- A steel lock hook in a centrifuge swings on this part, 17.5 degrees to each side, twice in every run.
- Hook: 6.35 mm thick, 10 mm reamed bore. Its near face runs 18.8 mm from the mounting plate.
- Mounting plate: 4.76 mm steel with a 6.6 mm hole on the hook's axis, open to a screwdriver from the far side.
- Somebody pulling at the locked lid loads the hook with up to 720 N, square to the axis.
- The hook must come off for service and have only a few tenths of end play.
- Two in each machine, 1,200 a year; dry cabinet air.

The hook runs well clear of its plate, so the pivot is a stout post with a thinner journal on its end. It is turned complete from free-cutting bar and zinc plated.

The post is 16 mm across and 18.6 mm long. The load acts 22 mm from the plate: 720 N x 22 mm = 15.8 N m, which tries to tip it. Over the 8 mm from the seat's edge to its middle, that is about 2 kN on an M6 screw, which its tightening covers. The thread is 13 mm deep and blind.

The journal is 9.9 mm, 0.1 less than the bore. At its shoulder the bending stress is only about 25 MPa. The 3 mm step beside it guides the hook's face.

A groove 8 mm across and 1.1 wide takes a standard E-clip. It starts 6.75 mm from the shoulder, so the 6.35 mm hook keeps about 0.4 mm of play. A chamfer leads the hook on.

CAD program (OpenSCAD, mm):

```openscad
// Hook pivot.

$fn = 96;
eps = 0.01;

HEAVY = 6.35;
THREAD_D = 6;
PITCH = 1;
TAP_DRILL = 5;
LOCK_Y = -184;
HOOK_Y = LOCK_Y - HEAVY / 2;
LOCK_FACE = -206;
PIVOT_L = HOOK_Y - 0.2 - LOCK_FACE;
PIVOT_THREAD = 13;
JOURNAL_R = 4.95;
CLIP_Z = PIVOT_L + HEAVY + 0.4;
PIVOT_PROFILE = [
    [0, 0],
    [8, 0],
    [8, PIVOT_L],
    [JOURNAL_R, PIVOT_L],
    [JOURNAL_R, CLIP_Z],
    [4, CLIP_Z],
    [4, CLIP_Z + 1.1],
    [JOURNAL_R, CLIP_Z + 1.1],
    [JOURNAL_R, CLIP_Z + 3],
    [4.5, CLIP_Z + 3.5],
    [0, CLIP_Z + 3.5]
];

// A hole up from z = 0, open at the bottom.
module drill(d, depth) {
    translate([0, 0, -eps])
        cylinder(d = d, h = depth + eps);
}

// A blind thread, and the tap drill three pitches deeper.
module tap(d, depth) {
    drill(d, depth);
    drill(TAP_DRILL, depth + 3 * PITCH);
}

module pivot() {
    difference() {
        rotate_extrude()
            polygon(PIVOT_PROFILE);
        tap(THREAD_D, PIVOT_THREAD);
    }
}

pivot();
```
